The fixed tube of a telescopic boom on a lunar rover carries a signal of a few volts. It must sit centrally in a metal housing without touching it, held at two places by the same part. Stations are in mm from the tube's outer end, inward.

- The tube is 14 mm in diameter and runs from 0 to 160.
- Front place: a 20 mm bore from -6 to a shoulder at 12.
- Rear place: a 20 mm bore from a shoulder at 153 to 169.
- Both shoulders narrow to 18 mm.
- On Earth the extended boom loads each place with about 4 N sideways.
- The joint is permanent and must hold in vacuum.
- Each rover has four, so 8 are needed a year.

One plain ring serves both places. It is 12 mm long: against the front shoulder it ends level with the tube, and at the rear it fits the 16 mm seat and grips the last 7 mm of the tube.

The outside is 19.94 mm and the bore 14.06, so both joints have 0.03 mm a side for adhesive. Even the short rear joint has, past the chamfer, 14 × π × 6.6 = 290 mm² of bond, for a load of 4 N. The wall is 2.9 mm, but each shoulder covers the ring's end face in to 18 mm. The shortest path over the surface from tube to housing is therefore 2.1 mm, over the bore's chamfer and the bare part of that face, plenty for a few volts.

I choose phenolic laminate because it insulates, takes adhesive and turns cleanly from stock. A mould for eight rings a year would make no sense. It holds some moisture, so the rings are baked before bonding. Chamfers of 0.4 mm lead the ring into its seat and the tube into the ring. It is turned, bored, parted off and faced.

The part in build123d (millimetres):

```python
"""Boom insulator."""

from build123d import *

LEAD = 0.4  # lead-in chamfers
BUSH_D = 20
BUSH_L = 12
BOOM_D = 14


def turned(corners):
    """A body of revolution about z through (diameter, z) corners, each with its chamfer if it has one."""
    with BuildSketch(Plane.XZ) as section:
        with BuildLine():
            Polyline(*[(c[0] / 2, c[1]) for c in corners], close=True)
        make_face()
        for d, z, size in (c for c in corners if len(c) == 3):
            chamfer(section.vertices().sort_by_distance((d / 2, z, 0))[0], size)
    revolve(section.sketch, Axis.Z)


outer = BUSH_D - 0.06
inner = BOOM_D + 0.06
length = BUSH_L
edge = LEAD

with BuildPart() as part:
    turned([c + (edge,) * bool(edge) for c in ((inner, 0), (outer, 0), (outer, length), (inner, length))])

result = part.part
```
